The screen on a battery's front panel needs a frame that covers the edge of its cut-out and holds the glass in place, on 300 batteries a year. Measured from the screen's middle on the panel's outer face, the 2 mm panel has a cut-out of 130 × 80 with 3 mm corners, the glass is 97 × 55 and stands 2.7 out, and the screen's body, 105.5 × 67.2, reaches from that face 11 back. A steel clamp with 3.4 holes at x ±57.5, y ±28 stands with its legs on the panel's back, has its front face 12.4 back and presses the body forward with about 100 N through foam; screw heads 5.6 across stand on the panel at x ±47, 52 above the middle, and the panel may reach an estimated 70 °C.

Frame, locating rim and screw bosses come out of one mould in PC-ABS, which keeps its shape at 70 °C. All of them draw from the face that lies on the panel, with 1 degree of draft.

The frame is 140 × 97, so it overlaps the cut-out by 5 and 8.5 mm and passes the screw heads above by 0.7. It can rise by the 0.4 that its rim has in the cut-out, which still leaves 0.3; a frame 98 high would pass them by only 0.2, and strike them when it rises. It is 3 thick, which sets the glass 0.3 below its surface. The window leaves 0.35 to 0.4 round the glass, and the screen's body bears on the frame behind it, about 4 mm wide at the sides and 5.7 above and below.

A rim 2.5 high centres the frame in the cut-out with 0.4 a side. At 1.6 thick it is about half the face, which limits sink marks in front. Four bosses 12.4 long reach the clamp and set the foam's squeeze. With the clamp as it is, they meet it just as its legs meet the panel, so nothing draws the frame tight, and a boss 0.1 too long leaves it 0.1 loose. So the clamp's designer is asked to make its legs 0.2 longer: its sheet then bends a little as the screws pull it onto the bosses, and the panel is gripped. Even a boss 0.1 too long then leaves 0.1 to pull up. Their pilot holes, tapering from 2.4 to 2.2, take 2.9 tapping screws and stop short of the visible face.

The part in build123d (millimetres):

```python
"""Bezel."""

from math import radians, tan
from build123d import *

DRAFT, ROOT_R = 1, 0.8  # of the mouldings: draft, and the radius at the root of bosses and rims
SCREEN = (97, 55)
BEZEL, BEZEL_T, BEZEL_CORNER, BEZEL_EDGE = (140, 97), 3, 3, 1  # clears the screw heads above, even when raised by its play
BEZEL_RIM, BEZEL_PLAY = (1.6, 2.5), 0.4  # thick, high; a side, in the panel and round the glass
SCREEN_CUTOUT = (130, 80)
SCREEN_BACK = 11
BEZEL_BOSSES, BEZEL_BOSS_D, BEZEL_PILOT = (115, 56), 6, 2.2  # for 2.9 tapping screws
SCREEN_FOAM_SQUEEZED = 1.4
BEZEL_BOSS_L = SCREEN_BACK + SCREEN_FOAM_SQUEEZED
HANGING = (Align.CENTER, Align.CENTER, Align.MAX)

slope = tan(radians(DRAFT))
with BuildPart() as part:
    with BuildSketch():
        RectangleRounded(*BEZEL, BEZEL_CORNER)
    extrude(amount=BEZEL_T, taper=DRAFT)
    fillet(part.edges().group_by(Axis.Z)[-1], BEZEL_EDGE)
    with BuildSketch():  # rim that locates it in the panel
        RectangleRounded(*(side - 2 * BEZEL_PLAY for side in SCREEN_CUTOUT), BEZEL_CORNER)
        offset(amount=-BEZEL_RIM[0], mode=Mode.SUBTRACT)
    extrude(amount=-BEZEL_RIM[1], taper=DRAFT)
    with GridLocations(*BEZEL_BOSSES, 2, 2):
        Cone(BEZEL_BOSS_D / 2, BEZEL_BOSS_D / 2 + BEZEL_BOSS_L * slope, BEZEL_BOSS_L, align=HANGING)
    inside_rim, outside_rim = part.faces().filter_by(Plane.XY).filter_by_position(Axis.Z, 0, 0).sort_by_distance((0, 0, 0))
    fillet(outside_rim.inner_wires().edges(), BEZEL_PLAY)
    fillet(inside_rim.edges(), ROOT_R)
    with BuildSketch(Plane.XY.offset(BEZEL_T)):
        RectangleRounded(*(side + 2 * BEZEL_PLAY for side in SCREEN), ROOT_R)
    extrude(amount=-BEZEL_T, taper=DRAFT, mode=Mode.SUBTRACT)
    with GridLocations(*BEZEL_BOSSES, 2, 2):
        Cone(BEZEL_PILOT / 2 + BEZEL_BOSS_L * slope / 2, BEZEL_PILOT / 2, BEZEL_BOSS_L, align=HANGING, mode=Mode.SUBTRACT)
    fillet(part.edges(Select.LAST).group_by(Axis.Z)[-1], ROOT_R)

result = part.part
```
